A two-phase motor's stator core is 53 mm long and built from 106 flat sheets, of which 105 are this one, so 525,000 are needed a year. Round the motor's axis it faces a 31.85 mm rotor with 50 teeth across a gap of 0.075 mm, carries eight coils of 0.87 mm wire, 45 degrees apart and wound in place, and lets M3 tie screws pass at ±25 and ±15.6 mm. M5 mounting screws with 8.5 mm heads sit just ahead of its corners on a 47.14 mm square, the outline may fill a 60 mm square, and the field alternates at 1,250 Hz.

A field at 1,250 Hz calls for thin insulated steel, and 53 mm over 106 sheets makes each 0.5 mm. I take M400-50A, stamped in a progressive die.

The bore is 32 mm. Each of eight poles has five teeth at the rotor's 7.2 degrees. Since 45 degrees is 6.25 pitches, neighbouring poles stand a quarter pitch apart, which gives the two phases. Between the pole shoes an opening of 3.7 mm lets a winding needle in. The necks are 7 mm wide, and the yoke behind them is 3.3 mm at the flats, because a pole's flux splits two ways there.

The outline is 56.4 mm square, with corners hollowed to a 4.7 mm radius about the mounting screws, so their heads fit. Four half-sheared pegs, 0.25 mm high and 0.02 mm larger than the pits they enter, lock sheet to sheet without a weld that would bridge the insulation.

CAD program (build123d, mm):

```python
"""Stator lamination."""

import math
from build123d import *

FRAME = 56.4
HALF = AXIS = FRAME / 2
TIE_X, TIE_Y = 25, 15.6
LOBE_R = HALF - TIE_X
LOBE = TIE_Y + LOBE_R
RELIEF_R = 4.7
M3_CLEAR = 3.4
TIES = [(sx * TIE_X, sy * TIE_Y) for sx in (1, -1) for sy in (1, -1)]
SHEET = 0.5
BORE = 32
POLES, POLE_TEETH, ROTOR_TEETH = 8, 5, 50
POLE_PITCH, TOOTH_PITCH = 360 / POLES, 360 / ROTOR_TEETH
GAP_W, GAP_FLOOR, GAP_DEPTH = 1.2, 0.7, 1.25  # between the trapezoidal teeth of stator and rotor
SHOE_ANGLE = 15.9  # half of a pole shoe
SHOE_BACK, YOKE, NECK = 18, 24.9, 7  # from the axis to the shoe's back and to the yoke
DIMPLE_D, DIMPLE_H, DIMPLE_GRIP = 2, 0.25, 0.02  # half-sheared pegs that lock each sheet into the next
STATOR_DIMPLES = [(y, x) for x, y in TIES]
UP = (Align.CENTER, Align.CENTER, Align.MIN)


def tan(angle):
    return math.tan(math.radians(angle))


def polar(radius, angle):
    return radius * math.cos(math.radians(angle)), radius * math.sin(math.radians(angle))


def turned(point, angle):
    """A point (x, y, ...) turned about z."""
    c, s = polar(1, angle)
    return (point[0] * c - point[1] * s, point[0] * s + point[1] * c, *point[2:])


def outline(corners):
    """A face inside corners (x, y) or (x, y, radius)."""
    with BuildSketch(mode=Mode.PRIVATE) as sketch:
        with BuildLine():
            Polyline([c[:2] for c in corners], close=True)
        make_face()
        for radius in sorted({c[2] for c in corners if len(c) > 2}):
            spots = [c[:2] for c in corners if c[2:] == (radius,)]
            fillet([v for v in sketch.vertices() if any(math.dist((v.X, v.Y), s) < 1e-4 for s in spots)], radius)
    face = sketch.sketch.face()
    return face if face.normal_at().Z > 0 else -face


def frame_corners():
    """The motor's outline: a square, relieved behind each mounting hole."""
    quarter = [(HALF, LOBE, LOBE_R), (LOBE, LOBE, RELIEF_R), (LOBE, HALF, LOBE_R)]
    return [turned(c, 90 * k) for k in range(4) for c in quarter]


def across_slot(side):
    """Corners beside the pole on +x, followed by their mirror images beside the next pole."""
    return side + [turned((x, -y, *rest), POLE_PITCH) for x, y, *rest in reversed(side) if abs(y - x * tan(POLE_PITCH / 2)) > 1e-6]


def slot_middle(x):
    return x, x * tan(POLE_PITCH / 2)


def slot_wall(inset=0.0, *radius):
    """The wall of the winding slot from one shoe's tip round to the next, less an inset."""
    shoe, neck, yoke = SHOE_BACK + inset, NECK / 2 + inset, YOKE - inset
    return across_slot([(shoe, SHOE_BACK * tan(SHOE_ANGLE)), (shoe, neck, *radius), (yoke, neck, *radius), (*slot_middle(yoke), *radius)])


def punched_slot():
    return [polar(BORE / 2 - 1, SHOE_ANGLE), *slot_wall(), polar(BORE / 2 - 1, POLE_PITCH - SHOE_ANGLE)]


def tooth_gap(rim, way):
    """The gap on +x between two teeth; it runs from the rim outward (way 1) or inward (way -1), and starts a little clear of it."""
    clear = 0.25
    half = GAP_W / 2 + clear * (GAP_W - GAP_FLOOR) / 2 / GAP_DEPTH
    return [(rim - way * clear, -half), (rim + way * GAP_DEPTH, -GAP_FLOOR / 2), (rim + way * GAP_DEPTH, GAP_FLOOR / 2), (rim - way * clear, half)]


def stator_gap_angles():
    """Five teeth on each pole, at the rotor's pitch; from pole to pole they lie a quarter of a tooth further, 1.8 degrees."""
    return [POLE_PITCH * p + TOOTH_PITCH * (k - (POLE_TEETH - 2) / 2) for p in range(POLES) for k in range(POLE_TEETH - 1)]


def make_stator_end_lamination(holes=True):
    """The last sheet of the stack: plain holes take the pegs of its neighbour."""
    with BuildPart() as sheet:
        with BuildSketch():
            add(outline(frame_corners()))
            with Locations(*TIES):
                Circle(M3_CLEAR / 2, mode=Mode.SUBTRACT)
            Circle(BORE / 2, mode=Mode.SUBTRACT)
            with PolarLocations(0, POLES):
                add(outline(punched_slot()), mode=Mode.SUBTRACT)
            with Locations(*[Rot(0, 0, a) for a in stator_gap_angles()]):
                add(outline(tooth_gap(BORE / 2, 1)), mode=Mode.SUBTRACT)
            if holes:
                with Locations(*STATOR_DIMPLES):
                    Circle(DIMPLE_D / 2, mode=Mode.SUBTRACT)
        extrude(amount=SHEET)
    return sheet.part


plain = make_stator_end_lamination(holes=False)
spots = STATOR_DIMPLES

with BuildPart() as sheet:
    add(plain)
    with Locations(*spots):
        Cylinder((DIMPLE_D + DIMPLE_GRIP) / 2, SHEET + DIMPLE_H, align=UP)
        Cylinder(DIMPLE_D / 2, DIMPLE_H, align=UP, mode=Mode.SUBTRACT)

result = sheet.part
```
